- Two of these parts, one each side of a breaker's centre pole, turn the contact rotors of all three poles through 36°. A link from the switching mechanism drives each one.
- Datum: the rotor axis, contacts closed. Angles run from straight up towards the front.
- Link pivot: radius 10 mm at 64°, on the outer face. It carries up to 320 N.
- Two insulating drive rods, 5 mm in diameter, pass through at radius 14.2 mm, at 133° and 313°.
- At the axis a 3 mm insulating pin sticks out of an 8 mm bore in the pole's housing. That bore leads to live copper, so metal must keep away from its edge.
- Room: a round recess of 37.5 mm diameter, with 1.9 mm between its floor and the link.
- Indoors, lightly greased.
- 120,000 a year, left and right together.

A flat plate can join one pivot to two rods, so I blank it from 1.5 mm S355 and zinc plate it. In the 1.9 mm space that leaves 0.2 mm on each face.

The body is a 29 mm ring. Its 11 mm centre hole keeps the steel 1.5 mm back from the edge of the bore that leads to live copper. Two lugs carry the rods in 5.1 mm holes, with 1.55 mm of steel round them, about one sheet thickness, so the punch does not tear the edge. The lugs reach a radius of 18.3 mm and clear the recess.

The link's pivot is a separate stud, riveted into a 3.2 mm hole. The rivet bears on 1 mm: 320 / (3.2 × 1) = 100 MPa, low for this steel. With only 0.2 mm behind the plate, the rivet must finish flush, so the hole is countersunk. I countersink both faces, and one plate then serves left and right.

The part in CadQuery (millimetres):

```python
"""Crank."""

from math import cos, radians, sin
import cadquery as cq

FIT = 0.1
HUB_D = 8
ROD_D = 5
ROD_R = 14.2
ROD_ANGLE = 133
SHEET = 1.5
CRANK_R = 10
CRANK_ANGLE = 64
CRANK_STUD = (5, 1.7, 3.2)
STUD_FLARE = 0.5


def polar(r, angle):
    return r * cos(radians(angle)), r * sin(radians(angle))


ROD_WIDTH = ROD_D + 2 * SHEET + 0.2
RODS = [polar(-ROD_R, ROD_ANGLE), polar(ROD_R, ROD_ANGLE)]

crank = cq.Workplane("XY").circle(CRANK_R + 4.5).extrude(SHEET)
arm = cq.Workplane("XY").slot2D(2 * ROD_R + ROD_WIDTH, ROD_WIDTH, ROD_ANGLE).extrude(SHEET)
crank = crank.union(arm)

# keeps its distance from the housing's bore, which leads to live copper
crank = crank.cut(cq.Workplane("XY").circle(HUB_D / 2 + 1.5).extrude(SHEET))
crank = crank.cut(cq.Workplane("XY").pushPoints(RODS).circle((ROD_D + FIT) / 2).extrude(SHEET))

# Countersunk on both faces, so that one plate serves left and right.
crank = crank.cut(
    cq.Workplane("XY").pushPoints([polar(CRANK_R, CRANK_ANGLE)]).circle(CRANK_STUD[2] / 2).extrude(SHEET)
)
crank = crank.edges("%CIRCLE").edges(cq.selectors.RadiusNthSelector(0)).chamfer(STUD_FLARE)

result = crank
```
